- Pulls the end of a hose-carrying drag chain along with a painting machine's moving column.
- Datum: the centre of the column's flat top, 60 mm wide (left to right) and 70 mm deep. It can be drilled near its four corners.
- The chain's end link is 76 mm wide and hangs below the arm. Its two M4 holes lie 260 mm to the left, at 108.7 and 132.7 mm forward.
- Hoses leave the link toward the column and turn down along its left side. They must pass under the arm.
- The chain and hoses load the link with about 50 N, in any direction.
- The column moves at 1.5 m/s sideways and 0.3 m/s up and down.
- Yearly need: 30.

Everything it joins lies at one level, the column's top and the upper side of the link, so a flat plate is enough. I cut it by laser from 4.76 mm S235, with no bends.

It covers the column's top, where four 4.5 mm holes at ±25.5 by ±28 mm spread the sideways pull. From there it runs diagonally forward and narrows to a tongue 44 mm wide. At the tongue's root the load is 137 mm away: 50 × 137/166 = 41 MPa, so the narrow part is still easily strong enough.

The link hangs from two M4 threads in the plate. Their screws go up from below, through the link, and no loose nuts can fall into the machine. The hoses have a clear way beneath. The corners are rounded to 5 mm, and zinc plating protects the plate.

The part in FreeCAD (millimetres):

```python
"""Tow arm."""

import FreeCAD as App
import Part
from FreeCAD import Vector


def grid(xs, ys, z=0.0):
    return [Vector(x, y, z) for x in xs for y in ys]


THIN_PLATE = 4.76
THICK_PLATE = 12.7
CLEAR = {3: 3.4, 4: 4.5, 5: 5.5, 6: 6.6, 8: 9.0, 10: 11.0, 12: 13.5}
MODULE_WIDTH = 60
HG20_HEIGHT = 30
HG15_HEIGHT = 28
CARRIAGE_V = MODULE_WIDTH / 2 + HG20_HEIGHT
BRIDGE_Y = 645
CHAIN_BOLTS = grid((0,), (-12, 12))
COLUMN_WIDTH = 60
COLUMN_DEPTH = 70
PLATE_Y = -COLUMN_DEPTH / 2 - HG15_HEIGHT  # rear face of the carriage plate
HEAD_Y = BRIDGE_Y + CARRIAGE_V + THICK_PLATE - PLATE_Y
HOSE_CHAIN_V = 15
HOSE_LOOP_X = -280
TOW_ARM_BOLTS = grid((-25.5, 25.5), (-28, 28))
LINK = 40
TOW_POINT = Vector(HOSE_LOOP_X + LINK / 2, BRIDGE_Y + HOSE_CHAIN_V - HEAD_Y, 0)


def disc(d, z0, z1, places):
    return [Part.makeCylinder(d / 2, z1 - z0, p + Vector(0, 0, z0)) for p in places]


def clearance(places, m, thickness):
    """Holes for screws in a piece that lies on the places."""
    return disc(CLEAR[m], 0, thickness, places)


def tap(places, m, depth):
    return disc(m, 0, depth, places)


def outline(points):
    points = [Vector(px, py, 0) for px, py in points]
    return Part.Face(Part.makePolygon(points + points[:1]))


x, y, a, b = TOW_POINT.x, TOW_POINT.y, COLUMN_WIDTH / 2 + 3, COLUMN_DEPTH / 2
corners = [(a, b), (-a, b), (-a - 90, y + 22), (x - LINK / 2, y + 22), (x - LINK / 2, y - 22), (-a - 65, y - 22), (a, -b - 5)]
p = outline(corners).extrude(Vector(0, 0, THIN_PLATE))
p = p.makeFillet(5, [e for e in p.Edges if e.BoundBox.ZLength > THIN_PLATE / 2])
p = p.cut(clearance(TOW_ARM_BOLTS, 4, THIN_PLATE))
p = p.cut(tap([TOW_POINT + q for q in CHAIN_BOLTS], 4, THIN_PLATE))

result = p
Part.show(result)
```
